- Job: carry 0.6 A at 19 V from a charging dock into a robot vacuum that drives over it. Two per dock, 200,000 a year.
- Origin: on the floor under the dock's tower; the robot comes from -x.
- Robot's pad: nickel-plated brass, 13 mm wide, about x -92 to -77, underside 11.6 mm above the floor. It slides on from the front and may stand 5 mm to either side.
- Mounting: a floor at height 2.5 with two 2.4 mm pegs at x -19.5 and -13. From x -55 to -22 a cover lies 0.4 mm above that floor.
- Window in the cover for the part that rises: x -94 to -55, 9.2 mm wide.
- A wire is soldered on near x -7.5.
- It needs at least 0.5 N on the pad, for thousands of dockings in household dust.

Contact, spring and conductor can be one strip. Phosphor bronze springs and conducts well; it is blanked, formed and nickel plated. The strip is 0.38 mm thick, so it fits the 0.4 mm gap and is held there without screws. Two holes of 2.5 mm go over the pegs.

From x -57 the leaf rises to a flat crown at x -89 to -81, under the pad. Its tip bends down again, so the arriving robot rides up a slope and cannot catch an edge. At 8 mm wide it keeps 5.5 mm on the pad when that is 5 mm off.

The shape shown is nearly the pressed one; the pad pushes it 0.3 mm further down. The leaf is formed 2.5 degrees higher, so its free crown would stand 1.5 mm above the pad's face at its middle and 1.33 mm at its inner bend, x -81. Under load the leaf's end turns down by more than those 2.5 degrees, so the pad rests on that bend. A sloping leaf 25.6 mm long that reaches 24 mm out has 3 x 110,000 x 0.0366 / (24² x 25.6) = 0.82 N/mm, which gives 1.1 N. At the root that is 1.1 x 24 / 0.193 = 137 MPa, low for spring bronze.

The model, in FreeCAD:

```python
"""Dock contact. x and z run from the dock's origin; y = 0 is the strip's own middle, 33 mm to one side of the dock's."""

import math

import FreeCAD as App
import Part
from FreeCAD import Vector

STRIP_T, STRIP_R = 0.38, 0.8
DOCK_BASE = 4.8
SOLE_TOP = 2.5
CONTACT_W, CONTACT_PEGS = 8.0, (-19.5, -13.0)
CONTACT_PATH = [(-93, 7.5), (-89, 11.5), (-81, 11.5), (-57, SOLE_TOP), (-5, SOLE_TOP)]


def outline(points, radii):
    """A closed polygon, with each corner rounded to its own radius."""
    corners = []
    for k, point in enumerate(points):
        a = (point - points[k - 1]).normalize()
        b = (points[(k + 1) % len(points)] - point).normalize()
        r = radii[k]
        if r:
            half = a.getAngle(b) / 2
            reach = r * math.tan(half)
            middle = point + (b - a).normalize() * (r / math.cos(half) - r)
            corners.append((point - a * reach, middle, point + b * reach))
        else:
            corners.append((point,))
    edges = []
    for corner, following in zip(corners, corners[1:] + corners[:1]):
        if len(corner) == 3:
            edges.append(Part.Arc(*corner).toShape())
        edges.append(Part.LineSegment(corner[-1], following[0]).toShape())
    return Part.Face(Part.Wire(edges))


def bore(shape, d, points, z0, z1):
    pegs = [Part.makeCylinder(d / 2, z1 - z0, Vector(x, y, z0)) for x, y in points]
    return shape.cut(pegs)


def bent_strip(path, width):
    """Strip whose underside follows the path (x, z), with round bends."""
    points = [Vector(x, -width / 2, z) for x, z in path]
    ways = [(b - a).normalize() for a, b in zip(points, points[1:])]
    ups = [Vector(-way.z, 0, way.x) for way in ways]
    lifts = [ups[0], *((a + b) * (1 / (1 + a.dot(b))) for a, b in zip(ups, ups[1:])), ups[-1]]
    upper = [point + lift * STRIP_T for point, lift in zip(points, lifts)]
    lower_r, upper_r = [0], [0]
    for k in range(1, len(points) - 1):
        upward = ways[k].dot(ups[k - 1]) > 0
        lower_r.append(STRIP_R + (STRIP_T if upward else 0))
        upper_r.append(STRIP_R + (0 if upward else STRIP_T))
    lower_r.append(0)
    upper_r.append(0)
    face = outline(points + upper[::-1], lower_r + upper_r[::-1])
    return face.extrude(Vector(0, width, 0))


contact = bent_strip(CONTACT_PATH, CONTACT_W)
contact = bore(contact, 2.5, [(x, 0) for x in CONTACT_PEGS], 0, DOCK_BASE)

result = contact
Part.show(result)
```
